- Joins two 40 x 40 mm slotted profiles that meet at a right angle in a cart's frame. It sits in the inside corner.
- Each profile's slot runs along the middle of its 40 mm face. One M5 screw with a slot nut goes into each profile. In two places a 6 mm shelf lies between one leg and its profile. That profile runs across the leg, and its slot line lies 20 mm from the corner; everywhere else the slots run along the legs.
- In six places the two slot lines are level. In four places the second profile hangs 10 mm lower, so the faces overlap by only 30 mm.
- Those four carry a robot arm: 245 N down and about 170 N up at each bracket.
- Dry classroom; the frame is moved often.
- 1800 a year. One part must serve all twelve places.

The 10 mm step decides this part. Each leg gets a cross slot 5.5 mm wide with 10 mm between its end centres, so a screw can sit 5 mm either side of the middle. Level joints and the two at the shelf use the middle of both slots; stepped joints use opposite ends.

At a stepped joint the screws then sit at the slots' ends in the direction of the downward load, so the lower profile can drop only about 0.9 mm even if the clamping slips: 0.25 mm at each screw and 0.2 mm at each slot nut's neck. The smaller upward load is left to friction.

The bracket is 30 mm wide, exactly the overlap of the stepped faces, and 7.25 mm of metal remains beyond each slot end. The legs are 32 mm long with the slots 20 mm from the corner, which keeps the screw heads clear of the bend. At the shelf the 20 mm is fixed: it puts the screw over the slot of the profile that runs across the leg.

I cut it from 3 mm DC01 by laser, bend it once with a 3 mm inner radius, tumble it and zinc-plate it. A stamping die would not pay at this number.

The model, in FreeCAD:

```python
"""Angle bracket."""

import math
import FreeCAD as App
import Part
from FreeCAD import Vector

CLEAR = {3: 3.4, 4: 4.5, 5: 5.5, 6: 6.6, 8: 9}
PROFILE = 40  # 40 x 40 T-slot profile, slot 8
HALF = PROFILE / 2
BRACKET_T, BRACKET_LEG, BRACKET_W, BRACKET_SLOT = 3, 32, 30, 10

X, Y, Z = Vector(1, 0, 0), Vector(0, 1, 0), Vector(0, 0, 1)


def slot(centre, up, normal, d, travel, depth):
    left = centre - X * (travel / 2)
    right = centre + X * (travel / 2)
    r = d / 2
    outline = Part.Wire([
        Part.LineSegment(left - up * r, right - up * r).toShape(),
        Part.Arc(right - up * r, right + X * r, right + up * r).toShape(),
        Part.LineSegment(right + up * r, left + up * r).toShape(),
        Part.Arc(left + up * r, left - X * r, left - up * r).toShape(),
    ])
    return Part.Face(outline).extrude(normal * -depth)


def bent_strip(leg, thickness, width):
    """Sheet with two equal legs in YZ, bent with an inner radius of one thickness."""
    def point(y, z):
        return Vector(-width / 2, y, z)

    t = thickness
    bend = 2 * t  # outer radius, and the bend centre in y and z
    outer_mid = bend - bend * math.sqrt(0.5)
    inner_mid = bend - t * math.sqrt(0.5)
    section = Part.Wire([
        Part.LineSegment(point(0, leg), point(0, bend)).toShape(),
        Part.Arc(point(0, bend), point(outer_mid, outer_mid), point(bend, 0)).toShape(),
        Part.LineSegment(point(bend, 0), point(leg, 0)).toShape(),
        Part.LineSegment(point(leg, 0), point(leg, t)).toShape(),
        Part.LineSegment(point(leg, t), point(bend, t)).toShape(),
        Part.Arc(point(bend, t), point(inner_mid, inner_mid), point(t, bend)).toShape(),
        Part.LineSegment(point(t, bend), point(t, leg)).toShape(),
        Part.LineSegment(point(t, leg), point(0, leg)).toShape(),
    ])
    return Part.Face(section).extrude(X * width)


def make_angle_bracket():
    bracket = bent_strip(BRACKET_LEG, BRACKET_T, BRACKET_W)
    for up, normal in ((Y, Z), (Z, Y)):
        centre = up * HALF + normal * BRACKET_T
        bracket = bracket.cut(slot(centre, up, normal, CLEAR[5], BRACKET_SLOT, BRACKET_T))
    return bracket


result = make_angle_bracket()
Part.show(result)
```
